A hand lever on a 20 mm shaft unlocks a car lift, and a piece on that shaft must pull two nearly level rods from opposite sides, each by at least 30 mm, while the shaft turns 48 degrees. Taking the shaft's axis as datum, a fixed 10 mm pin stands 24 mm to one side at the same height and has to limit the turn both ways, and nothing may reach more than 70 mm below. The rods' eyes turn on 8 mm shoulder screws with M6 threads; a hard pull on the lever gives 13.7 Nm, the air is damp, and the yearly need is 1,200.

Two opposite arms pull both rods at once. With the pins 42 mm from the axis and the arms swinging 24 degrees either side of upright, each rod moves 34 mm. The tips reach 54 mm, inside the 70 mm allowed.

The same plate makes the stop: an arc slot at 24 mm radius, 10.3 mm wide, with its end centres 48 degrees apart. A hard pull presses the pin with 13.7 Nm / 24 mm, or 570 N, and there are nearly 9 mm of steel on both sides of the slot.

I laser it from 10 mm S235, which welds readily to the shaft through a 20.2 mm hole, tap the arms M6 and zinc plate it.

CAD program (OpenSCAD, mm):

```openscad
// Crank.

$fn = 96;

RELEASE_TURN = 48;
STOP_PIN_R = 24;
STOP_PIN_D = 10;
CRANK_R = 42;
CRANK_LEAN = RELEASE_TURN / 2;
CRANK_T = 10;
CRANK_SHAFT_D = 20;
HUB_R = 20;
EYE_R = 12;

function polar(r, a) = r * [cos(a), sin(a)];

// Round-ended slot along an arc, reaching lean degrees to each side of +X
module arc_slot(radius, lean, width) {
    h = width / 2;
    inner = radius - h;
    outer = radius + h;
    n = $fn / 2;
    polygon(concat(
        [for (i = [1 : n - 1]) polar(outer, lean * (2 * i / n - 1))],
        [for (i = [0 : n]) polar(radius, lean) + polar(h, lean + 180 * i / n)],
        [for (i = [1 : n - 1]) polar(inner, lean * (1 - 2 * i / n))],
        [for (i = [0 : n]) polar(radius, -lean) + polar(h, 180 - lean + 180 * i / n)]
    ));
}

// Outline round the hub and the two end bosses, with tangent flanks
module levers() {
    hull() {
        circle(r = HUB_R);
        for (y = [-CRANK_R, CRANK_R])
            translate([0, y]) circle(r = EYE_R);
    }
}

module shaft_hole() {
    circle(d = CRANK_SHAFT_D + 0.2);
}

module end_holes() {
    for (y = [-CRANK_R, CRANK_R])
        translate([0, y]) circle(d = 6);
}

module crank() {
    // Profile lies in the YZ plane, thickness along X
    rotate([90, 0, 90])
        linear_extrude(height = CRANK_T, center = true)
            difference() {
                union() {
                    levers();
                    arc_slot(STOP_PIN_R, CRANK_LEAN, 28);
                }
                arc_slot(STOP_PIN_R, CRANK_LEAN, STOP_PIN_D + 0.3);  // its ends stop the handle
                shaft_hole();
                end_holes();
            }
}

crank();
```
